Where the tool recess cuts into a field robot's floor pan, a three-cornered hole stays open at its right side, as seen from the robot's front. Design the piece that closes it against mud and water. Build rate: five machines a year, one piece each.

Take the recess's lower corner as datum, with x outward, y rearward and z up. The recess's back wall has its outer face in y = 0, is 2.28 mm thick, and ends 3.6 mm short of the corner on the -x side; it rises to z 120. The pan's rear slope climbs at 45°, and its free edge runs from (3.6, 0, 0) to (98.6, 95, 95). On top of the slope a lip stands upright to z 120, with its outer face in y = 95 and its end at x 98.6. Above z 105 the body's side wall stands against the upright plane x = y, on the recess side. All are 5052 aluminium sheet, and form one sealed shell with this piece. It carries no load beyond thrown stones and clods.

Three sheets meet here at different angles, so the piece needs one face in the plane x = y and a way to hold on to the back wall. I use 2.28 mm 5052, the same as the sheets it is welded to, so that the edges melt evenly.

The main wall's lower edge follows the slope's free edge from z 3.5 to z 96. A wall from z 6 to z 94 would stay well out of the corners where other folds meet, but would leave the shell open in two places: a hole 6 mm high at the lower corner, about 7 mm wide at the floor and 12 mm under the wall's edge, and a slot 3 mm wide from z 94 to 105 between the wall's outer end and the pan's lip. So the wall goes down below the tab, to 1.2 mm above the floor's sheet, and a nose under the body's side wall reaches to 1 mm from the lip. The nose ends at z 104; above it the wall stops at x 94, clear of the side wall's own bend. The gaps that remain are at most 3 mm wide, the widest beside the back wall's end, below the tab. They are filled with weld, against a copper bar, before the shell is coated, and that shuts out mud and water. Its top at z 120 laps 15 mm behind the body's side wall.

A tab reaching to x -25 is folded off along the recess corner and lies behind the back wall. It bridges the 3.6 mm gap there and sets the gusset's place before welding. One bend is enough, so laser and brake make it without tools of its own. It is powder-coated with the shell.

The model, in CadQuery:

```python
"""Right gusset."""

import math
import cadquery as cq

SKIN, SKIN_R = 2.28, 2.5  # sheet thickness and inside bend radius
SLOPE, LIP = 95, 25  # height of the pan's 45 degree slope, and of the upright lip on top of it

top = SLOPE + LIP

low, run = 6, SLOPE - 1  # the tab clears the bend under the back wall, and the wall's upper end clears the bend of the body's side wall
foot, nose, step = 3.5, SLOPE + 1, SLOPE + 9  # below the tab, and below the side wall, the main wall reaches on into the corners

angle = 45
setback = SKIN_R * math.tan(math.radians(angle / 2))


def bend(radius, turn):
    """A point on the bend between tab and wall, seen from above, turn degrees on from the tab."""
    a = math.radians(turn)
    return (-SKIN - setback + radius * math.sin(a), -SKIN + SKIN_R - radius * math.cos(a))


# main wall, upright on the diagonal x = y
root = bend(SKIN_R, angle)[0]
wall = [(root, top), (root, foot), (foot, foot), (nose, nose), (nose, step), (run, step), (run, top)]
diagonal = cq.Plane(origin=(0, 0, 0), xDir=(1, 1, 0), normal=(1, -1, 0))
body = (
    cq.Workplane(diagonal)
    .polyline([(x * math.sqrt(2), z) for x, z in wall])
    .close()
    .extrude(SKIN)
)

# tab with its bend
outer = SKIN_R + SKIN
tab = (
    cq.Workplane("XY", origin=(0, 0, low))
    .moveTo(-25, -SKIN)
    .lineTo(*bend(SKIN_R, 0))
    .threePointArc(bend(SKIN_R, angle / 2), bend(SKIN_R, angle))
    .lineTo(*bend(outer, angle))
    .threePointArc(bend(outer, angle / 2), bend(outer, 0))
    .lineTo(-25, -2 * SKIN)
    .close()
    .extrude(top - low)
)

result = body.union(tab)
```
